A heated etch bath hangs through this part of a wet bench's worktop and rests on it by a flange.
In mm, x from the left cheek's inside face, y from the seam with the plate in front:
- Room: x 0 to 478, y 0 to 554.
- Supports, all at one height: a ledge at x 0 to 12, bearers at x 84 to 96 and 420 to 432, a wall at x 472 to 484.
- The bath's collar is x 98 to 418, y 78 to 436. A hood on the bath reaches 11 in front of it, and sensor leads turn down within 29 behind it. The bath is lowered in from above.
- Its flange covers x 72 to 444, y 52 to 472. The full bath weighs about 250 N.
- Two polypropylene guide bars, 27 wide, are welded on at x 41 and x 448 (left edges), y 114 to 489.
- The acid is buffered hydrofluoric, up to 85 °C in the bath. Drips must fall through to the sump.
- Yearly need: 40.

The plate has to bear acid drips and take welded polypropylene bars, but no hot acid stands on it. PP is enough, routed from 15 mm sheet to 477 × 553 mm, with 0.5 mm of play at each edge.

The window is 324 × 401 mm. At the sides it clears the collar by 2 mm, and its edges fall in line with the bearers' inner faces. The flange therefore presses on plate that has a bearer right under it: 250 / (2 × 12 × 401) = 0.03 MPa, and the plate is hardly bent. In front the window leaves 13 mm for the hood as the bath goes down, and behind it 30 mm for the leads. The flange still laps it by 13 mm in front and 6 mm at the rear.

For the drips there are 27 holes of 8 mm, one row in front of the flange and two behind. There are none under the flange or the bars, where they would be covered. The last hole of each row is at x 410, 18 mm to the left of its place in the 50 mm pitch. There, at x 428, it would stand wholly on the right bearer: only 24 holes would let drips through, and the other three would hold acid. At x 410 it clears the bearer by 6 mm.

CAD program (build123d, mm):

```python
"""Left rear deck. The sizes count from the bench's middle and front: the brief's x is 638 more, its y 296 less.
The finished plate has its front left corner at the origin, which is x 0.5, y 0.5 in the brief."""

from build123d import *

T = 12  # white PP sheet
XO = 650
XI = XO - T
CORNER = 4
STEP_Y = 290
HOOD_Y = 850
DECK = (890, 905)
SEAM_X, SEAM_Y, DECK_PLAY = 160, STEP_Y + T / 2, 0.5
DECK_SIDE = (SEAM_X + DECK_PLAY, XI - DECK_PLAY)
DECK_REAR = (SEAM_Y + DECK_PLAY, HOOD_Y - DECK_PLAY)
DECK_HOLE, DECK_PITCH, DECK_FIRST, DECK_ROWS = 8, 50, 590, (128, 178, 228, 278, 328, 778, 828)
BATH_SUNK = 60
BATHS = [(-380, 553, 0), (450, 529, -BATH_SUNK)]  # the left one lies on its deck plate by a collar and flange, the right one hangs under its own
MOUTH = (150, 169)
WALL = 10
TROUGH_Z = (820, 880)
COLLAR_SIDE = ((MOUTH[0], MOUTH[0] + WALL), (-MOUTH[1], MOUTH[1]), (TROUGH_Z[1], DECK[1]))
COLLAR_BACK = ((-MOUTH[0] - WALL, MOUTH[0] + WALL), (MOUTH[1], MOUTH[1] + WALL), COLLAR_SIDE[2])
RIM_Z = DECK[1] + 15
BATH_FLANGE = ((-186, 186), (-205, 215), (DECK[1], RIM_Z))
GUIDE_X = (-597, -190)
GUIDE_BAR = ((0, 27), (410, 785), (DECK[1], DECK[1] + 20))
RIGHT_BEARER = ((-218, -206), (STEP_Y + T, HOOD_Y))  # under the right edge of the bath's flange
SUB = Mode.SUBTRACT


def mid(ends):
    return (ends[0] + ends[1]) / 2


def size(ends):
    return ends[1] - ends[0]


def grown(ends, by):
    return (ends[0] - by, ends[1] + by)


def across(room):
    """The axis along which a board is thin."""
    return min((2, 1, 0), key=lambda k: size(room[k]))


def extent(room):
    return [ends for k, ends in enumerate(room) if k != across(room)]


def thick(room):
    return size(room[across(room)])


def other(room, axis=0):
    """The room of a pair's left (or front) board."""
    return tuple((-ends[1], -ends[0]) if k == axis else ends for k, ends in enumerate(room))


def datum(room):
    """A sketch plane that takes the bench's sizes and leaves the board lying flat, its corner at the origin."""
    u, v = extent(room)
    return Plane(origin=(-u[0], -v[0], 0))


def span(u, v, r=0, mode=Mode.ADD):
    with Locations((mid(u), mid(v))):
        if r:
            RectangleRounded(size(u), size(v), r, mode=mode)
        else:
            Rectangle(size(u), size(v), mode=mode)


def holes(d, points):
    with Locations(*points):
        Circle(d / 2, mode=SUB)


def board(room, *drilled, windows=(), r=0):
    """A routed rectangular board with (diameter, places) holes and (u, v) windows."""
    with BuildPart() as part:
        with BuildSketch(datum(room)):
            span(*extent(room), r)
            for u, v in windows:
                span(u, v, CORNER, SUB)
            for d, points in drilled:
                holes(d, points)
        extrude(amount=thick(room))
    return part.part


def deck_plate(room, *drilled, windows=(), covered=()):
    """A lift-out plate, perforated wherever nothing stands on it."""
    x, y = (grown(ends, -12) for ends in extent(room))
    places = [(DECK_FIRST - k * DECK_PITCH, row) for k in range(2 * XI // DECK_PITCH) for row in DECK_ROWS]
    lies_in = lambda p, u, v: u[0] < p[0] < u[1] and v[0] < p[1] < v[1]
    places = [p for p in places if lies_in(p, x, y) and not any(lies_in(p, grown(u, 6), grown(v, 6)) for u, v in covered)]
    return board(room, (DECK_HOLE, places), *drilled, windows=windows)


def shifted(room, centre):
    return [(a + c, b + c) for (a, b), c in zip(room, centre[:2])]


hole = shifted((grown(COLLAR_BACK[0], 2), (-COLLAR_BACK[1][1] - 13, BATH_FLANGE[1][1] - 6)), BATHS[0])  # the bath's hood passes before the collar, and the leads behind it
covered = [shifted(BATH_FLANGE, BATHS[0]), *[shifted(GUIDE_BAR, (x, 0)) for x in GUIDE_X], RIGHT_BEARER]
beside_bearer = [(RIGHT_BEARER[0][0] - 6 - DECK_HOLE / 2, row) for row in DECK_ROWS[-3:]]  # the last hole of each row, which the bearer would close

result = deck_plate(other((DECK_SIDE, DECK_REAR, DECK)), (DECK_HOLE, beside_bearer), windows=[hole], covered=covered)
```
